The tail lamp of a warehouse robot needs a housing that fills a notch in the rear cover and holds lens and lamp board. Datum: centreline, z from the floor, y rearward from the robot's middle.

- Cover: 1.2 mm sheet, bowed to a radius of 1750 with its crest at y = 387.5. The notch is 150 wide at z = 270 and 208 wide at z = 295, open at the top. The deck is above z = 296.
- Lens: 110 × 19 × 3 mm, corners R3, flat, centred at z = 283, to be glued in flush.
- Lamp board: 136 × 22 mm, its front at y = 372, screws at x = ±63, z = 283.
- A shelf with its top at z = 266 takes two screws from below at (±85, 378).
- All screws are 2.9 mm tapping screws.
- Loads are only knocks and cleaning. 200 a year, with no mould budget for this part.

With no mould to pay for, I print it in black PA12 powder. That also frees the shape: a bowed face, a stepped pocket and hollows from behind cost nothing extra.

The visible part fills the notch with 0.3 mm of play below and about 0.4 mm at the slanted sides, and follows the cover's bow. Behind the sheet the body widens to 212 mm, so the cover traps it and no gap shows light.

The lens is flat and the face is curved. I set its front 1 mm behind the crest, which makes it flush at its two ends. It rests on a 2 mm ledge for the glue. Inside the ledge a light well, 106 × 15 mm, runs straight back to the lamp board.

Beside and under the well the body is cored from behind, leaving 2 mm at top and bottom, which saves powder. Solid material stays round the four 2.2 mm pilot holes, where the tapping screws cut their own threads.

The part in CadQuery (millimetres):

```python
"""Tail bezel."""

import math
import cadquery as cq

LENGTH, HEIGHT = 775, 300
BOW_R = 1750  # the bezel lies within the arc of the rear end
COVER_T = 1.2
COVER_TOP = 295
NOTCH_TOP_W, NOTCH_LOW_W, NOTCH_Z = 208, 150, 270  # for the tail lamp
LENS_W, LENS_H, LENS_T, LENS_Z = 110, 19, 3, 283
RIB_T = 2
RIB_Z = 264
BEZEL_Y, BEZEL_WALL, BEZEL_BOLT_X, BEZEL_BOLT_Y = 372, 2, 85, 378
LIGHT_W = 136
LIGHT_BOLT_X = 63
PILOT_HOLE = 2.2
BOTH = (-1, 1)


def plan(inset=0):
    """The round of the body's rear end, full height."""
    return cq.Workplane("XY", origin=(0, LENGTH / 2 - BOW_R, 0)).circle(BOW_R - inset).extrude(HEIGHT)


def notch(play=0):
    """The tail lamp's trapezoid, across x and above the floor."""
    top, low = NOTCH_TOP_W / 2 - 2 * play, NOTCH_LOW_W / 2 - play
    return (
        cq.Workplane("XZ", origin=(0, BEZEL_Y, 0))
        .polyline([(-low, NOTCH_Z + play), (low, NOTCH_Z + play), (top, COVER_TOP), (-top, COVER_TOP)])
        .close()
    )


LENS_Y = LENGTH / 2 - 1 - LENS_T  # back of the flat lens, flush with the bow at its ends

low = RIB_Z + RIB_T
depth = LENGTH / 2 - BEZEL_Y

# the body behind the cover
body = (
    cq.Workplane("XY", origin=(0, BEZEL_Y, low))
    .box(NOTCH_TOP_W + 4, depth, COVER_TOP - low, centered=(True, False, False))
    .intersect(plan(COVER_T + 0.2))
)
bezel = notch(0.3).extrude(-depth).intersect(plan()).union(body)

lens = (
    cq.Workplane("XZ", origin=(0, LENS_Y, LENS_Z))
    .rect(LENS_W + 0.3, LENS_H + 0.3)
    .extrude(-2 * LENS_T)
    .edges("|Y")
    .fillet(3)
)
# light well
well = (
    cq.Workplane("XZ", origin=(0, LENS_Y, LENS_Z))
    .rect(LENS_W - 4, LENS_H - 4)
    .extrude(LENS_Y - BEZEL_Y)
    .edges("|Y")
    .fillet(2)
)

# cored from behind, beside and under the well
core = (
    cq.Workplane("XZ", origin=(0, BEZEL_Y, 0))
    .pushPoints([(s * (NOTCH_TOP_W + LIGHT_W) / 4, COVER_TOP - BEZEL_WALL - 16 / 2) for s in BOTH])
    .rect((NOTCH_TOP_W - LIGHT_W) / 2, 16)
    .extrude(-depth)
    .moveTo(0, low + BEZEL_WALL + 4 / 2)
    .rect(2 * BEZEL_BOLT_X - 10, 4)
    .extrude(-depth)
    .intersect(plan(COVER_T + BEZEL_WALL))
)

light_holes = (
    cq.Workplane("XZ", origin=(0, BEZEL_Y, LENS_Z))
    .pushPoints([(s * LIGHT_BOLT_X, 0) for s in BOTH])
    .circle(PILOT_HOLE / 2)
    .extrude(-10)
)
bezel_holes = (
    cq.Workplane("XY", origin=(0, BEZEL_BOLT_Y, low))
    .pushPoints([(s * BEZEL_BOLT_X, 0) for s in BOTH])
    .circle(PILOT_HOLE / 2)
    .extrude(10)
)

result = bezel.cut(lens).cut(well).cut(core).cut(light_holes).cut(bezel_holes)
```
